Design the fixed half of a stove door's hinge. Two are fitted to each stove, one above the other, 172 mm apart: 6,000 a year.

The hinge axis is vertical and 16 mm in front of the firebox's flat steel front. A pin fixed in the door's ear points down, with a toe 7.7 mm in diameter and 19 mm long. The ear, 28 mm across, rests and turns on the top of your part. The edge of the closed door is 16 mm to one side of the axis.

The door weighs up to 12 kg, centred 273 mm from the axis. Someone may also put 200 N on its handle, up to 656 mm out. Together that is about 190 + 763 N, say 950 N sideways on each hinge, and up to 320 N down on one. The door must lift off. It runs hot and gets no oil.

The lug is a plain block with a hole, cut from 25 mm S235 plate and welded to the firebox. Laser cutting gives the outline. The bore is then drilled and reamed to 8 mm, because a cut edge is too rough for a running fit. Against the 7.7 mm toe that leaves 0.3 mm of play.

Seen from above, it is 19 mm wide and rounded about the axis, with straight flanks running 16 mm back to the firebox. It clears the closed door's edge by 6.5 mm.

The bore runs right through, and the 25 mm height takes the whole 19 mm toe with 6 mm to spare. The ear bears on the top face. Sideways, 950 N at 16 mm from the wall gives 950 x 16 / 1,504 = 10 MPa. Fit and room for the weld set the size, not strength.

CAD program (OpenSCAD, mm):

```openscad
/* Hinge lug. */

$fn = 96;

HINGE_Y = -16;
LUG_W = 19;
LUG_H = 25;
LUG_BORE = 8;

module lug() {
    translate([0, 0, -LUG_H])
        linear_extrude(height = LUG_H)
            difference() {
                union() {
                    circle(d = LUG_W);
                    translate([-LUG_W / 2, 0])
                        square([LUG_W, -HINGE_Y]);
                }
                circle(d = LUG_BORE);
            }
}

lug();
```
